Under the nose of a robot arm a spline nut and a urethane buffer turn in the open. Cover them so that no finger or strap gets caught.

Datum: the nose's lower face, on the shaft's axis. The face is 95 mm across and has three M4 threads, 9 mm deep, on an 82 mm circle, the first toward the front. The nut hangs 26.5 mm down at Ø41.5. The buffer follows at Ø42 and ends 82 mm down. Both turn at up to 233 rpm.

A Ø44 collar rises against the buffer's end and may squeeze it by some millimetres. It turns too, and the head of its clamp screw sweeps Ø47.5. The plate below the collar comes up to 94 mm from the datum. A Ø16 rod slides past, 75 mm behind the axis.

The buffer takes the stop's load; yours is only a cover. Dry hall, 800 pieces yearly.

With no load to carry, the shroud is a 2.5 mm ABS moulding in two steps: a cup that meets the nose, and a slim neck round the turning parts.

The cup is 93 mm across, just inside the nose's edge, and 21 mm deep. It stays 20 mm clear of the sliding rod. The neck starts at Ø58 and ends level with the buffer, 82 mm down. Its bore is still 50.9 mm at the open end. That leaves 4.4 mm round the buffer to bulge, and lets the 44 mm collar follow it in without touching: the head of its screw passes with 1.7 mm to spare.

Three pockets in the cup's side bring the screw heads up to a 2.5 mm floor against the nose, so short screws do and a driver reaches them from below. Cup and neck taper by 1° per side, and the mould's core runs straight through the neck.

CAD program (FreeCAD, mm):

```python
"""Shroud. The cup and neck round the spline nut's tail and its buffer; it hangs from z = 0."""

import math
import FreeCAD as App
import Part
from FreeCAD import Vector

CLEAR = {3: 3.4, 4: 4.5, 5: 5.5, 6: 6.6, 8: 9, 10: 11}


def circle_of(count, pcd, first=0, centre=(0, 0)):
    """Points of a bolt circle."""
    turns = [math.radians(first + 360 * k / count) for k in range(count)]
    return [(centre[0] + pcd / 2 * math.cos(t), centre[1] + pcd / 2 * math.sin(t)) for t in turns]


def slope(degrees):
    return math.tan(math.radians(degrees))


PLASTIC_WALL = 2.5
SCREW_WELL = 8.6
INSIDE_R = PLASTIC_WALL / 2
SHROUD_D, SHROUD_CUP, SHROUD_R, SHROUD_NECK_D, SHROUD_H, SHROUD_SCREWS = 93, 21, 3.5, 58, 82, circle_of(3, 82)


def rod(d, z0, z1, at=((0, 0),)):
    """Cylinders from z0 to z1 at these points."""
    return [Part.makeCylinder(d / 2, abs(z1 - z0), Vector(x, y, min(z0, z1))) for x, y in at]


def tapered(*outlines):
    """Ruled walls through these outlines."""
    return Part.makeLoft(list(outlines), True, True)


def rounded(w, h, r, centre):
    """A rectangle with round corners, level at its centre."""
    arcs = []
    for k, (sx, sy) in enumerate(((1, 1), (-1, 1), (-1, -1), (1, -1))):
        corner = centre + Vector(sx * (w / 2 - r), sy * (h / 2 - r), 0)
        arcs.append(Part.makeCircle(r, corner, Vector(0, 0, 1), 90 * k, 90 * k + 90))
    edges = []
    for k, arc in enumerate(arcs):
        following = arcs[(k + 1) % 4]
        edges += [arc, Part.makeLine(arc.Vertexes[-1].Point, following.Vertexes[0].Point)]
    return Part.Wire(edges)


def rings(shape, d, z):
    """The circular edges of this diameter at this height."""
    return [e for e in shape.Edges if isinstance(e.Curve, Part.Circle)
            and abs(e.Curve.Radius - d / 2) < 1e-3 and abs(e.CenterOfMass.z - z) < 1e-3]


shells = []
for wall in (0, PLASTIC_WALL):
    cup, neck, lean = SHROUD_D - 2 * wall, SHROUD_NECK_D - 2 * wall, 2 * slope(1)
    step = wall - SHROUD_CUP
    cup_end = cup - SHROUD_CUP * lean
    neck_end = neck - (SHROUD_H - SHROUD_CUP) * lean
    shell = Part.makeCone(cup_end / 2, cup / 2, -step, Vector(0, 0, step))
    shell = shell.fuse(Part.makeCone(neck_end / 2, neck / 2, SHROUD_H + step, Vector(0, 0, -SHROUD_H)))
    shell = shell.removeSplitter()
    shell = shell.makeFillet(INSIDE_R + wall, rings(shell, neck, step))
    if not wall:
        shell = shell.makeFillet(SHROUD_R, rings(shell, cup_end, step))
    for x, y in SHROUD_SCREWS:
        rows = [rounded(3 * SCREW_WELL + grow, SCREW_WELL + grow, (SCREW_WELL + grow) / 2 - 0.1,
                        Vector(math.hypot(x, y) + SCREW_WELL, 0, z))
                for z, grow in ((wall - PLASTIC_WALL, 2 * wall),
                                (-SHROUD_CUP - 1, 2 * wall + SHROUD_CUP * lean))]
        well = tapered(*rows)
        well.rotate(Vector(0, 0, 0), Vector(0, 0, 1), math.degrees(math.atan2(y, x)))
        shell = shell.cut(well)
    if wall:
        # the neck's own circle is centred on the axis and stays as it is
        floor = [e for e in shell.Edges if abs(e.CenterOfMass.z - step) < 1e-3
                 and math.hypot(e.CenterOfMass.x, e.CenterOfMass.y) > 1]
        upright = [e for e in shell.Edges if math.hypot(e.CenterOfMass.x, e.CenterOfMass.y) > cup / 2 - 1
                   and e.BoundBox.ZLength > 1 and abs(e.CenterOfMass.y) > 1]
        shell = shell.makeFillet(INSIDE_R, floor + upright)
    shells.append(shell)

result = shells[0].cut(shells[1])
for hole in rod(CLEAR[4], 0, -PLASTIC_WALL, SHROUD_SCREWS):
    result = result.cut(hole)

Part.show(result)
```
